The backbone of a hanging test manikin joins shoulders to hips and carries the trunk's skin and electronics. Datum: hip axis at mid-body, x across, z up, in mm. In front, a shoulder beam (top at z 507) takes M8 screws at x ±25 and ±60, z 485, and a 6 mm pin at x 0 that is driven out from behind; a hip block takes M8 at x ±14, z 32 and 60. Front skins are screwed on from behind with M4 at x ±82, z 125, 225, 290, 430. M4 screws enter this part at x ±82, z 150, 200, 315, 405 (rear skins) and x ±58, z 132, 268, 295 (valves, fuses); M3 at x ±25 and ±59, z 319 and 431 (boards). Below z 90 the thighs leave 60 mm of width. A hip, its middle at x ±90, is pushed fore or aft with 220 N. Twelve a year.

Everything bolts to one plane, so this is a flat plate: 8 mm aluminium, cut by laser, then drilled and tapped in a jig. Eight millimetres gives the M4 threads two diameters.

Between the thighs it is a stem 56 mm wide. Above z 108 it widens to 190 mm, which puts its edges 13 mm outside the axes of the skin screws at x ±82, and it ends level with the beam's top.

A 220 N push at the hip bends the plate more the higher one looks. The weak place is z 431, beside the upper window, where six screw holes leave 135 mm of width: 95 N m over 135 × 8² / 6 = 1,440 mm³ gives 66 MPa. Bending gives the stem 40 MPa at most. The hip is 90 mm off the middle, so the push also twists the stem with 20 N m: over 0.303 × 56 × 8² = 1,086 mm³ that is 18 MPa of shear, and 51 MPa together with the bending.

Two windows, 96 × 120 mm behind the valves and 34 × 126 mm between the boards, take out 0.34 kg where no screw needs metal. The hole behind the beam's pin is 9 mm, so a punch can reach the pin and drive it out.

The model, in CadQuery:

```python
"""Spine plate."""

import cadquery as cq

BOTH = (-1, 1)
CLEAR = {4: 4.5, 8: 9}
PLATE_R = 6
WINDOW_R = 12
SHOULDER_Z = 485
SPINE_Y, SPINE_T, SPINE_W, SPINE_WAIST = 30, 8, 190, 108
BEAM_H = 44
PELVIS_X = 28
FRAME_BOLTS = {"beam": [(x, SHOULDER_Z) for x in (-60, -25, 25, 60)], "pelvis": [(14 * s, z) for s in BOTH for z in (32, 60)]}
FRONT_POSTS = [(82 * s, z) for s in BOTH for z in (125, 225, 290, 430)]
BACK_WELLS = [(82 * s, z) for s in BOTH for z in (150, 200, 315, 405)]
MANIFOLD_Z = 200
MANIFOLD_SCREWS = (116, 136)
SPINE_WINDOWS = [(96, 120, MANIFOLD_Z), (34, 126, 385)]  # width, height, middle
FUSE_Z = 295
FUSE_SCREWS = 116
BOARD_HOLES = (112, 34)
CHEST_BOARDS = [(-42, 375), (42, 375)]


def corners(width, height):
    return [(a * width / 2, b * height / 2) for a in BOTH for b in BOTH]


BEAM_TOP = SHOULDER_Z + BEAM_H / 2
SPINE_FACE = cq.Workplane("XZ", origin=(0, SPINE_Y, 0))
MANIFOLD_POINTS = [(x, MANIFOLD_Z + z) for x, z in corners(*MANIFOLD_SCREWS)]
FUSE_POINTS = [(s * FUSE_SCREWS / 2, FUSE_Z) for s in BOTH]
SPINE_BORES = [
    ([*FRAME_BOLTS["beam"], *FRAME_BOLTS["pelvis"], (0, SHOULDER_Z)], CLEAR[8]),
    (FRONT_POSTS, CLEAR[4]),
    (BACK_WELLS + MANIFOLD_POINTS + FUSE_POINTS, 4),
    ([(x + v, z + u) for x, z in CHEST_BOARDS for u, v in corners(*BOARD_HOLES)], 3),
]

half = [(PELVIS_X, 18), (PELVIS_X, SPINE_WAIST), (SPINE_W / 2, SPINE_WAIST), (SPINE_W / 2, BEAM_TOP)]
piece = (
    SPINE_FACE.polyline(half + [(-x, z) for x, z in half[::-1]])
    .close()
    .extrude(-SPINE_T)
    .edges("|Y")
    .fillet(PLATE_R)
)
for points, d in SPINE_BORES:
    piece = piece.cut(SPINE_FACE.pushPoints(points).circle(d / 2).extrude(-SPINE_T))
for wide, high, middle in SPINE_WINDOWS:
    window = SPINE_FACE.center(0, middle).rect(wide, high).extrude(-SPINE_T).edges("|Y").fillet(WINDOW_R)
    piece = piece.cut(window)

result = piece
```
